A replaceable fuse is pushed blind into its canister, and its far end pin has to find a contact and carry 200 A. Design that contact. Lengths count from the end face of the lug that carries it, towards the fuse.

- Pin: 14.3 mm diameter, tip chamfered 1 mm. It may arrive 1.5 mm off the axis.
- Fuse lengths vary: the pin's tip stops between 2 and 12 mm, and the fuse's body between 27.5 and 37.5 mm. Latching can push the fuse 1 mm further for a moment.
- Lug: flat face 29 mm across, tapped M22 × 1.5 on the axis, 30 mm deep.
- The pin must go in by a straight push and come out by a straight pull, without tools.
- Current density under 3.5 A/mm².
- It works in sealed air, with the canister in surroundings of −30 to +65 °C.
- 1,500 a year.

Spring and conductor are one piece here, which calls for beryllium copper, turned from aged bar, slit, and silver plated for the contact.

Four cuts across the tube make eight fingers, 1.25 mm thick and about 5.8 mm wide. Together they have 8 × 5.8 × 1.25 = 58 mm², or just under 3.5 A/mm². The pin spreads each by 0.2 mm at 16.3 mm from its root. That gives 3 × 128,000 × 0.94 × 0.2 / 16.3³ = 17 N per finger, at a bending stress of 3 × 128,000 × 1.25 × 0.2 / (2 × 16.3²) = 181 MPa, well within the alloy's elastic range.

The socket stands 26 mm out of the lug. The longest fuse then clears it by 1.5 mm, or 0.5 mm for a moment while latching, and the shortest pin still reaches 8 mm past the start of the contact crest. The mouth flares to 16.8 mm and catches a pin that is 1.5 mm off. A collar with flats 24 mm apart seats on the lug.

CAD program (CadQuery, mm):

```python
"""Finger socket."""

import cadquery as cq

relief = 3
pin_r = 7.15
finger_set = 0.2
socket_thread = 22
socket_foot = 27
socket_length = 26
socket_collar, socket_flats, socket_fingers, socket_slit, socket_slit_depth = 4, 24, 8, 1, 21
socket_neck_r = 9.25

# profiles of (length, radius), revolved about the x axis
socket_outside = [(-socket_foot, 9.8), (-socket_foot + 1.2, socket_thread / 2), (-relief, socket_thread / 2), (-relief, 9.8), (0, 9.8),
                  (0, 13.5), (socket_collar, 13.5), (socket_collar, socket_neck_r), (socket_length, socket_neck_r)]
socket_inside = [(-socket_foot, 8), (socket_length - 6.2, 8), (socket_length - 5.6, pin_r - finger_set),
                 (socket_length - 3.7, pin_r - finger_set), (socket_length - 1.6, 7.4), (socket_length, 8.4)]  # spread at 12 degrees

socket = (
    cq.Workplane("XY")
    .polyline(socket_outside + socket_inside[::-1])
    .close()
    .revolve(360, (0, 0, 0), (1, 0, 0))
)

# round the corner between collar and fingers
socket = (
    socket.edges("%CIRCLE")
    .filter(lambda e: abs(e.radius() - socket_neck_r) < 1e-4 and abs(e.Center().x - socket_collar) < 1e-4)
    .fillet(1.5)
)

slit = cq.Workplane("XY", origin=(socket_length, 0, 0)).box(2 * socket_slit_depth, socket_thread, socket_slit)
for turn in range(0, 180, 360 // socket_fingers):
    socket = socket.cut(slit.rotate((0, 0, 0), (1, 0, 0), turn))

flats = (
    cq.Workplane("XY")
    .rarray(1, socket_flats + socket_collar, 1, 2)
    .box(2 * socket_collar, socket_collar, socket_thread)
)
socket = socket.cut(flats)  # spanner flats

result = socket
```
